Datum: the tyre's middle plane on the axle, outward positive.

- Joins a bought tyre to a bearing and a driven hub, on a small rover's wheel.
- Tyre: for a 76 mm rim, beads 56 mm apart over their outer sides, glued on.
- Bearing: 45 x 58 x 7, from -3.5 to 3.5. It alone locates the wheel along the axle. A shoulder behind its inner ring stops it at -3.5, and the rim goes on from the outer side.
- Fixed motor sleeve inside: 54 mm in diameter up to -6.5, 42 mm from 9.5 to its end at 18.
- Hub: flange face at 24.5, 33 mm across, with an 18 mm boss through it and four M3 threads on a 26 mm circle.
- Load: 64 N of weight, 4.5 N m of stall torque.
- The motor's shaft must not be forced sideways.
- Dry, abrasive dust; nine a year.

Two things must share one axis here: the bearing and the hub. If they don't, the motor's shaft is bent once a turn. Sintering isn't accurate enough for that, so the rim is printed in PA12 and both seats are then bored in one chucking. The bearing's seat is 57.91 mm for a press fit, the hub's 18.03 mm.

The bearing's seat ends in a 1.8 mm shoulder at 3.5, which closes the bearing in against the one on the sleeve. The weight acts in the bearing's own plane, so it doesn't tilt the wheel.

A 4 mm web at the outer side carries the torque. Each of the four screws passes 87 N, about 7 MPa on the nylon. Eight raised spokes, 1.5 mm high, stiffen the web.

The outer wall is 3 mm thick, with lips 2 mm high at ±28 that hold the beads. Eight ribs join it to the wall round the bearing, across a 3 mm gap.

CAD program (CadQuery, mm):

```python
"""Rim."""

from math import cos, radians, sin
import cadquery as cq

CLEAR_M3 = 3.4
RIM_D, RIM_WALL, RIM_LIP, RIM_SEAT = 76, 3, 2, 28
WHEEL_BEARING = (45, 58, 7)  # 6809
RIM_BEARING_SEAT = WHEEL_BEARING[1] - 0.09  # bored; the shoulders of sleeve and rim shut the bearing in
HUB_T = 4
HUB_BOSS = 18
HUB_PCD = 26
HUB_Z = 20.5
HUB_SEAT, HUB_LEAD_IN = HUB_BOSS + 0.03, 0.5  # bored with the bearing's seat, so that the motor's shaft runs true to it


def ring(diameter, count=4, start=45, centre=(0, 0)):
    """Points on a pitch circle."""
    angles = [radians(start + 360 * k / count) for k in range(count)]
    return [(centre[0] + diameter / 2 * cos(a), centre[1] + diameter / 2 * sin(a)) for a in angles]


def make_rim():
    r, web, lip = RIM_D / 2, HUB_Z + HUB_T, RIM_SEAT + RIM_LIP
    seat, half, pilot = RIM_BEARING_SEAT / 2, WHEEL_BEARING[2] / 2, HUB_SEAT / 2
    rim = (
        cq.Workplane("XZ")
        .polyline([(pilot + HUB_LEAD_IN, web), (seat - 1.8, web), (seat - 1.8, half), (seat, half), (seat, -half - 1),
                   (seat + 0.8, -half - 2), (seat + RIM_WALL, -half - 2), (seat + RIM_WALL, web), (r - RIM_WALL, web),
                   (r - RIM_WALL, -lip), (r + RIM_LIP, -lip), (r + RIM_LIP, -RIM_SEAT), (r, -RIM_SEAT), (r, RIM_SEAT),
                   (r + RIM_LIP, RIM_SEAT), (r + RIM_LIP, lip), (r - RIM_WALL, lip), (r - RIM_WALL, web + HUB_T),
                   (pilot, web + HUB_T), (pilot, web + HUB_LEAD_IN)])
        .close()
        .revolve(360, (0, 0, 0), (0, 1, 0))
    )
    ribs = (
        cq.Workplane("XY", origin=(0, 0, -half))
        .polarArray((seat + r) / 2, 0, 360, 8)
        .rect(r - seat - RIM_WALL, 2.5)  # ribs round the bearing's seat
        .extrude(web + half)
    )
    spokes = (
        cq.Workplane("XY", origin=(0, 0, web + HUB_T))
        .polarArray(r - 11, 0, 360, 8)
        .rect(19, 4)  # spokes
        .extrude(lip - web - HUB_T)
    )
    holes = cq.Workplane("XY").pushPoints(ring(HUB_PCD)).circle(CLEAR_M3 / 2).extrude(lip)
    return rim.union(ribs).union(spokes).cut(holes)


result = make_rim()
```
